Each driven wheel of a toy rover is turned by an axle pushed by hand into its motor's hub. Distances run outward from the motor's middle plane. The hub has a cross hole from -10 to 10 mm, tightest in the middle; a bush spans 12.1 to 19.9 mm, and the wheel's rim grips from 20.1 to 27.9 mm. All three holes narrow to 4.74 mm over the tips with 1.86 mm arms. The tyre's outer face lies at 31.5 mm, and the axle must not stand out past it. The kit's axles come in whole steps of 8 mm. The wheel carries up to 4.8 N at 24 mm; the hub disc ends at 11.9 mm. Torque is 0.17 N m in hard driving, and 0.5 N m if a child holds the wheel at full power. We need 200,000 a year.

Five steps, less 0.1 mm at each end, make 39.8 mm. Set just inside the tyre's face, the axle reaches 18.4 mm into the hub, well past its tight middle. Six steps would stand out at one end or the other.

The section is a cross, 4.78 mm over the tips for a light grip, with 1.84 mm arms whose flanks carry the torque. Both ends taper over 0.8 mm to find the holes. The material is nylon 66 with 50 % glass. Acetal slides well by hand, but twist rules it out, as shown below. The mould parts along the length, with the gate at one end.

Bending is small: 4.8 N at 14 mm from the hub's cross hole is 67 N mm, and over 7.1 mm³ that gives 9 MPa.

Twist is the limit. With a torsion constant of about 16 mm⁴, 0.17 N m gives 20 MPa of shear, which is fine. At 0.5 N m it is about 57 MPa, half as much again as the 38 MPa or so at which acetal yields in shear, so a wheel held at full power may leave an acetal axle twisted. The mating holes fix the section, so the strength comes from the material: nylon 66 with 50 % glass bears about 80 MPa in shear in room air, 1.4 times what a held wheel asks. The mould is cut for that material's shrinkage, and the push fit and a wheel held at full power are still to be tested.

The model, in FreeCAD:

```python
"""Axle 5, along Z, in nylon 66 with 50 % glass. In the rover z = 0 lies 8.5 mm inboard of the motor's middle plane, and +Z points outward."""

import math
import FreeCAD as App
import Part
from FreeCAD import Vector

U = 8  # hole pitch
AXLE_D, AXLE_ARM = 4.78, 1.84
END_GAP = 0.1  # each end of a piece stays this far inside the grid
NOSE_L = 0.8
NOSE_ANGLE = 25

ORIGIN, X, Y, Z = Vector(0, 0, 0), Vector(1, 0, 0), Vector(0, 1, 0), Vector(0, 0, 1)


def corner_gap(z0, z1):
    """The space between two arms of a cross axle, running past both of its ends."""
    fillet = 0.3
    c = AXLE_ARM / 2 + fillet  # centre of the fillet, in x and y
    low, high = z0 + NOSE_L, z1 - NOSE_L
    bottom, top = z0 - NOSE_L, z1 + NOSE_L
    wide = fillet + 2 * NOSE_L * math.tan(math.radians(NOSE_ANGLE))
    points = [
        Vector(c, c, bottom),
        Vector(c, c - wide, bottom),
        Vector(c, c - fillet, low),
        Vector(c, c - fillet, high),
        Vector(c, c - wide, top),
        Vector(c, c, top),
    ]
    profile = Part.Face(Part.makePolygon(points + points[:1]))
    centre = Vector(c, c, 0)
    round_corner = profile.revolve(centre, -Z, 90)
    side_x = profile.extrude(X * AXLE_D)
    side_y = profile.rotated(centre, Z, -90).extrude(Y * AXLE_D)
    block = Part.makeBox(AXLE_D, AXLE_D, top - bottom, Vector(c, c, bottom))
    return block.multiFuse([side_x, side_y, round_corner]).removeSplitter()


def axle_body(z0, z1):
    """A cross axle from z0 to z1, tapered at both ends."""
    r = AXLE_D / 2
    tip = r - NOSE_L * math.tan(math.radians(NOSE_ANGLE))
    points = [
        Vector(0, 0, z0),
        Vector(tip, 0, z0),
        Vector(r, 0, z0 + NOSE_L),
        Vector(r, 0, z1 - NOSE_L),
        Vector(tip, 0, z1),
        Vector(0, 0, z1),
    ]
    rod = Part.Face(Part.makePolygon(points + points[:1])).revolve(ORIGIN, Z, 360)
    rod = rod.rotated(ORIGIN, Z, 45)  # the seam lies between two arms
    gap = corner_gap(z0, z1)
    for i in range(4):
        rod = rod.cut(gap.rotated(ORIGIN, Z, 90 * i))
    return rod.removeSplitter()


holes = 5

result = axle_body(END_GAP, holes * U - END_GAP)
Part.show(result)
```
